At the end of a robot's forearm, a tube of 76 mm outside and 72 mm inside diameter, bored to 72.5 mm over its last 23 mm, has to be joined to a wrist joint that can be exchanged on site with an open spanner. From the wrist's face as z = 0, with the tube toward +z, the wrist has a 53 mm bore 7 mm deep, a radial M3 locating screw at 0° and z = -4.2, and eight M3 hexagon screws (6 mm washers, heads 2.6 mm high with washer) on a 61 mm circle at 36, 72, 108, 152, 216, 252, 288 and 324°, over which the flange must pass before a 15° twist; the tube's end lies at z = 8.8, with a 3 mm pin hole through its wall at 180° and z = 19.8, and a 7 mm wide rubber ring closes the outside between. Wires and small plugs run through the middle, a hard stop bends the joint with 70 Nm, the outside is splashed now and then, and 600 are needed a year.

All of it is round, and a casting would still need turning nearly all over, so I turn it from solid 6061-T6. The main feature is a groove behind the 3 mm screw flange: 4.6 mm wide and cut in to 49 mm diameter. The 2.6 mm heads stand in it with 2 mm to spare, and an open spanner reaches them from outside. The rubber ring then covers it on a 74 mm seat.

Keyholes with 7 mm round ends pass the heads. At 70 Nm the most loaded screw adds 2 × 70,000 / (8 × 30.5) = 574 N, 6 mm out from the groove's floor, which bends the 3 mm flange with about 120 MPa.

The tube stops on the groove's far wall, metal on metal, so glue does not set the arm's length. A plug 72.4 mm across and 22 mm long carries the bond, and a 3 mm cross pin hole clocks it. The 42 mm bore passes the wires.

CAD program (FreeCAD, mm):

```python
"""Forearm flange, with the coupling of the arm's small joint."""

import math
import FreeCAD as App
import Part
from FreeCAD import Vector

SEAM = 38
SPIGOT = 26.5
PLAY = 0.06
BOLT, BOLT_R, FLANGE, TWIST = 3, 30.5, 3, 15  # keyhole coupling, 8 x M3 in two groups
BOLT_AT = [*range(36, 144, 36), 152, *range(216, 360, 36)]  # the screw at 152 lets it fit one way only
SPIGOT_LENGTH = 6
GROOVE_DEPTH = 3.5
GROOVE_WIDTH = 3.05
LEAD_IN = 0.4
DOWEL = 3
CLEARANCE = 3.4
KEYHOLE_D = 2 * BOLT + 1
FORE_D, FORE_WALL, FORE_PLUG, FORE_LIP, ARM_RING = 76, 2, 22, 1.8, 7
RING_SEAT = 37
SPANNER_GAP = 4.6
SPANNER_FLOOR = 24.5
FORE_PIN = 6
FORE_BORE = FORE_D - 2 * FORE_WALL + 0.5  # bored ends


def polar(r, degrees, z=0.0):
    return Vector(r * math.cos(math.radians(degrees)), r * math.sin(math.radians(degrees)), z)


def broken(*corners):
    """A closed (r, z) profile; a corner's third number is its chamfer."""
    points = []
    for k, (r, z, *size) in enumerate(corners):
        for other in (corners[k - 1], corners[(k + 1) % len(corners)]) if size else ():
            share = size[0] / math.dist((r, z), other[:2])
            points.append((r + (other[0] - r) * share, z + (other[1] - z) * share))
        if not size:
            points.append((r, z))
    return points


def turned(profile):
    """The solid of an (r, z) profile, revolved about Z."""
    points = [Vector(r, 0, z) for r, z in profile]
    face = Part.Face(Part.makePolygon(points + points[:1]))
    return face.revolve(Vector(0, 0, 0), Vector(0, 0, 1), 360)


def keyholes():
    """Heads and washers pass the round ends; a twist brings the shanks to the ends of the slots."""
    inner, outer = BOLT_R - CLEARANCE / 2, BOLT_R + CLEARANCE / 2
    tools = []
    for a in BOLT_AT:
        middle, end = a + TWIST / 2, a + TWIST
        slot = Part.Wire([
            Part.Arc(polar(inner, a), polar(BOLT_R, a) + polar(CLEARANCE / 2, a - 90), polar(outer, a)).toShape(),
            Part.Arc(polar(outer, a), polar(outer, middle), polar(outer, end)).toShape(),
            Part.LineSegment(polar(outer, end), polar(inner, end)).toShape(),
            Part.Arc(polar(inner, end), polar(inner, middle), polar(inner, a)).toShape(),
        ])
        tools.append(Part.Face(slot).extrude(Vector(0, 0, FLANGE)))
        tools.append(Part.makeCylinder(KEYHOLE_D / 2, FLANGE, polar(BOLT_R, end)))
    return tools


def guide_groove():
    """Notch in the spigot for the tip of the alignment screw."""
    return Part.makeBox(14, GROOVE_WIDTH, GROOVE_DEPTH, Vector(SPIGOT - 7, -GROOVE_WIDTH / 2, -SPIGOT_LENGTH))


def forearm_flange_profile():
    """An open spanner enters the groove under the arm ring; the tube stops on the groove's far wall."""
    plug, bore = FORE_BORE / 2 - 0.05, SPANNER_FLOOR - 3.5
    wall, back = FLANGE + SPANNER_GAP, FORE_LIP + ARM_RING
    return broken((bore, -SPIGOT_LENGTH, 0.5), (SPIGOT - PLAY / 2, -SPIGOT_LENGTH, LEAD_IN), (SPIGOT - PLAY / 2, 0), (SEAM, 0), (SEAM, FORE_LIP), (RING_SEAT, FORE_LIP),
                  (RING_SEAT, FLANGE), (SPANNER_FLOOR, FLANGE), (SPANNER_FLOOR, wall), (RING_SEAT, wall), (RING_SEAT, back), (plug, back),
                  (plug, back + FORE_PLUG, 0.6), (plug - 2.5, back + FORE_PLUG), (plug - 2.5, wall + 3.5), (bore, wall + 3.5, 0.5))


flange_pin = Part.makeCylinder(DOWEL / 2, FORE_PIN, Vector(-FORE_D / 2, 0, FORE_LIP + ARM_RING + FORE_PLUG / 2), Vector(1, 0, 0))

part = turned(forearm_flange_profile())
part = part.cut(keyholes())
part = part.cut(guide_groove())
part = part.cut(flange_pin)

result = part.removeSplitter()
Part.show(result)
```
